A busbar adapter rests on its lower bars, and hooks that reach up behind the top one, a flat copper bar, keep it from tipping forward. The hooks suit bars 10 mm thick; a removable piece beside each hook must take up the difference on 5 mm bars.

Heights are from the mouth of the piece's socket, depths from the socket's front wall.
- Socket: open at the top, 7.1 mm wide, 4.5 mm front to back, 7.8 mm deep. In its left wall, at the rear, is a ledge with its underside 5.2 mm below the mouth.
- Bar: its back is 5.3 mm in front, its lower edge 3 mm up and its upper edge 15 mm up. Leave 0.3 mm of play. Nothing may reach the upper edge.
- Hooks: 9.7 mm high. One stands 12.8 mm to the left of the socket and, at all sockets but the last, the next one 1.6 mm to the right.
- The adapter goes behind the bar tilted by about 22 degrees, then swings upright.
- Load once fitted: 8 N backward from the bar, if one piece takes it all.
- Fitted and removed by hand, from above.
- Indoors, -25 to 55 °C, beside live bars.
- Quantity: 80,000 a year.

This is a clip with a nose. The nose stands 5 mm in front of the socket's front wall, which leaves 0.3 mm behind a 5 mm bar. Only a narrow land near its top faces the bar. Below that the nose falls back 3 mm over 7.2 mm of height, or 22.6 degrees, so the tilted bar can pass.

The bar presses about 7.4 mm above the socket. With 8 N on a post 3 mm wide and 4.3 mm deep, the bending stress is 8 x 7.4 / (3 x 4.3² / 6) = 6.4 MPa. The load while the adapter swings in is to be tested.

A 1 mm arm beside the post carries a barb that snaps under the ledge. It must bend 0.7 mm over about 13.6 mm, a strain of 1.5 x 1 x 0.7 / 13.6² = 0.6%. The arm's upper part stands clear of the socket, so a finger can press it toward the post from the left. But at all sockets but the last, the next hook stands 1.7 mm to the right of the post, too close for a second finger to pinch the piece and pull it out. So the post has a tab on top, 3 mm wide, 4.3 mm deep and 4 mm high, which stands above the hooks. With the adapter off the bars, the other hand takes the tab front and back and pulls. It ends 13.7 mm up, 1.3 mm below the bar's upper edge, and its front is 5.1 mm behind the nose's land, clear of the tilted bar.

Injection moulding in PA6-GF30 V0 gives an insulating, flame-retardant piece with its snap in one. The mould parts at the front of the clip, where the nose begins.

The part in OpenSCAD (millimetres):

```openscad
// Spacer. The socket's mouth is at z = 136 and its front wall at y = 22.3; x grows to the right and y backward.

$fn = 96;

POLES = 4;                                      // breaker poles of 1.5 modules, DIN 43880
PITCH = 27;
WALL = 1.5;
COVER_T = 1.6;
DRAFT = 0.5;
FIT = 0.1;
SPLIT = PITCH - COVER_T;
BAR_PITCH = 40;
BAR_THIN = 5;
BAR_PLAY = 0.3;
LEVELS = [for (i = [0 : POLES - 1]) i * BAR_PITCH];  // one level for each bar, from the lowest; the socket belongs to the top one
HEAD = LEVELS[POLES - 1];
SEAT_Y = 12;
LUG_Y = 22.3;
LUG_TOP = 16;
THIN_Y = SEAT_Y + BAR_THIN + BAR_PLAY;
HOOK_TOP = 145.7;
CATCH_X = 18.4;
SOCKET_Y = 26.8;
SOCKET_Z = 128.2;
LEDGE_Z = 130.8;
SPACER_TOP = 144;
POST_W = 3;
ARM_T = 1;
BARB = 0.7;
TAB_H = 4;                                      // above the hooks, where two fingers can take it
SPACER_NOSE = [[THIN_Y + 3, HEAD + LUG_TOP], [THIN_Y, 143.2], [THIN_Y, 143.6], [THIN_Y + 1, SPACER_TOP]];  // the bar can tilt under it

EPS = 0.01;
SLICE = 0.001;

right = SPLIT - 0.1;
tip = SOCKET_Z + 0.4;
catch = LEDGE_Z - 0.2;
post = right - POST_W;
arm = CATCH_X + ARM_T;
barb = CATCH_X - FIT - BARB;
crotch = HOOK_TOP - WALL;
parting = LUG_Y + FIT;
clip_depth = SOCKET_Y - LUG_Y - 2 * FIT;
nose_depth = parting - THIN_Y;

// A convex prism that has its full size at z = 0 and narrows by the draft; a negative draft widens it.
module drafted(from, to, draft = DRAFT) {
    hull()
        for (z = [from, to - SLICE])
            translate([0, 0, z])
                linear_extrude(SLICE)
                    offset(delta = -z * tan(draft))
                        children();
}

module hook_outline(r = 1.5) {
    hull() {
        translate([CATCH_X, tip])
            square([right - CATCH_X, HOOK_TOP - r - tip]);
        translate([CATCH_X + r, HOOK_TOP - r])
            circle(r);
        translate([post, tip])
            square([POST_W, HOOK_TOP - tip]);
    }
}

module barb_outline() {
    inner = CATCH_X + ARM_T / 2;
    polygon([[inner, catch], [barb, catch], [barb, catch - 0.4], [CATCH_X, tip], [inner, tip]]);
}

// The tab on top of the post, rooted in the bridge between post and arm
module tab_outline() {
    translate([post, crotch])
        square([POST_W, HOOK_TOP + TAB_H - crotch]);
}

// The gap between arm and post, open at the tip
module gap_outline(r = 1) {
    hull() {
        translate([arm, tip - 1])
            square([post - arm, 1]);
        for (x = [arm + r, post - r])
            translate([x, crotch - r])
                circle(r);
    }
}

module clip() {
    difference() {
        union() {
            drafted(0, clip_depth) hook_outline();
            drafted(0, clip_depth) barb_outline();
            drafted(0, clip_depth) tab_outline();
        }
        drafted(-EPS, clip_depth + EPS, -DRAFT) gap_outline();
    }
}

// Clips into the socket and narrows the hook for 5 mm bars; for 10 mm bars its arm is pressed toward the post and it is pulled out by its tab
module spacer() {
    difference() {
        translate([0, parting, 0])
            rotate([90, 0, 0]) {
                mirror([0, 0, 1]) clip();
                drafted(0, nose_depth + EPS)
                    translate([post, HEAD + LUG_TOP])
                        square([POST_W, SPACER_TOP - HEAD - LUG_TOP]);
            }
        rotate([90, 0, 90])
            linear_extrude(PITCH)
                polygon(concat([[SEAT_Y, HEAD + LUG_TOP]], SPACER_NOSE, [[SEAT_Y, SPACER_TOP]]));
    }
}

spacer();
```
